Guards strap up to 5 kg of equipment to a patrol robot's deck and need something fixed to strap it to; reckon with 150 N when the robot jolts. The deck is 3 mm sheet with two 4.5 mm holes in a fore-and-aft line, 112 mm apart, reached only from below. A siren's rear face stands 27 mm ahead of the front hole. From 13 mm behind the rear hole an antenna's foot, 8 mm high, crosses the line, and the deck ends 34 mm behind that hole. It stands in the rain all year. One for each of 100 robots a year.

A strap needs a gap to pass through, and the screws come from below, so the threads belong in the bar. I cut it as one profile from 8 mm 6061-T6 plate: a 30 mm foot in front, a 12 mm leg at the rear, and between them a bar 7 mm deep over a 96 mm opening. Each foot has a blind M4 thread, 8.5 mm deep, so no water runs down through it. Rain can still creep in under the feet to the deck's holes, so both feet are bedded on polyurethane sealant, all round their screws.

With 150 N in the middle and the ends taken as free to turn, the bending moment is 3.6 N m and the stress, with the bar's edges rounded, just under 60 MPa. The bar slopes from 10 mm high in front to 33 mm at the rear, so the gap grows from under 8 to 22 mm. Its rear end passes over the antenna's foot with some 17 mm to spare.

A strap rubs on the bar's long edges at every jolt, and square ones would fray it. So the edges of both faces are rounded to 1 mm, along the top, round the opening and at the ends; only those that stand on the deck stay square.

The model, in build123d:

```python
"""Deck bar. Slanted tie-down bar, drawn flat: x runs rearward from the hull's middle, so the deck's holes lie at 176 and 288; y is the height above the deck.
DECK_Z and BAR_TOP are heights above the floor."""

from build123d import *

DECK_Z = 198
THICK = 8
BAR_YS = (156, 305)
BAR_TOP = (208, 231)
BAR_DEEP = 7
BAR_SCREW_YS = (176, 288)
DOWN = (Align.CENTER, Align.CENTER, Align.MAX)


def tapped(places, d, depth):
    """Blind threads with the drill's run-out and point, as a cutter."""
    core, pitch = d - PITCH[d], PITCH[d]
    with BuildPart() as cutter:
        for place in places:
            with Locations(place):
                Cylinder(d / 2, depth, align=DOWN)
                Cylinder(core / 2, depth + 2 * pitch, align=DOWN)
            with Locations(place * Pos(0, 0, -depth - 2 * pitch)):
                Cone(0, core / 2, 0.3 * core, align=DOWN)
    return cutter.part


def facing(point, normal, x_dir=None):
    return Location(Plane(origin=point, z_dir=normal, x_dir=x_dir))


PITCH = {3: 0.5, 4: 0.7, 5: 0.8, 6: 1, 8: 1.25}
BAR_FEET, BAR_THREAD = [facing((y, 0, THICK / 2), (0, -1, 0)) for y in BAR_SCREW_YS], 8.5

(a, b), (foot, leg) = BAR_YS, BAR_SCREW_YS
top = lambda y: BAR_TOP[0] - DECK_Z + (y - a) * (BAR_TOP[1] - BAR_TOP[0]) / (b - a)
under = lambda y: (y, top(y) - BAR_DEEP)
with BuildPart() as bar:
    with BuildSketch() as outline:
        Polygon((a, 0), (foot + 10, 0), under(foot + 10), under(leg - 6), (leg - 6, 0), (leg + 6, 0), under(leg + 6), under(b), (b, top(b)), (a, top(a)), align=None)
        fillet(outline.vertices().filter_by_position(Axis.Y, 1, 50), 2)
    extrude(amount=THICK)
    fillet([edge for face in bar.faces().filter_by(Axis.Z) for edge in face.edges() if edge.center().Y > 0.1], 1)  # spares the straps; the edges on the deck stay square
    add(tapped(BAR_FEET, 4, BAR_THREAD), mode=Mode.SUBTRACT)

result = bar.part
```
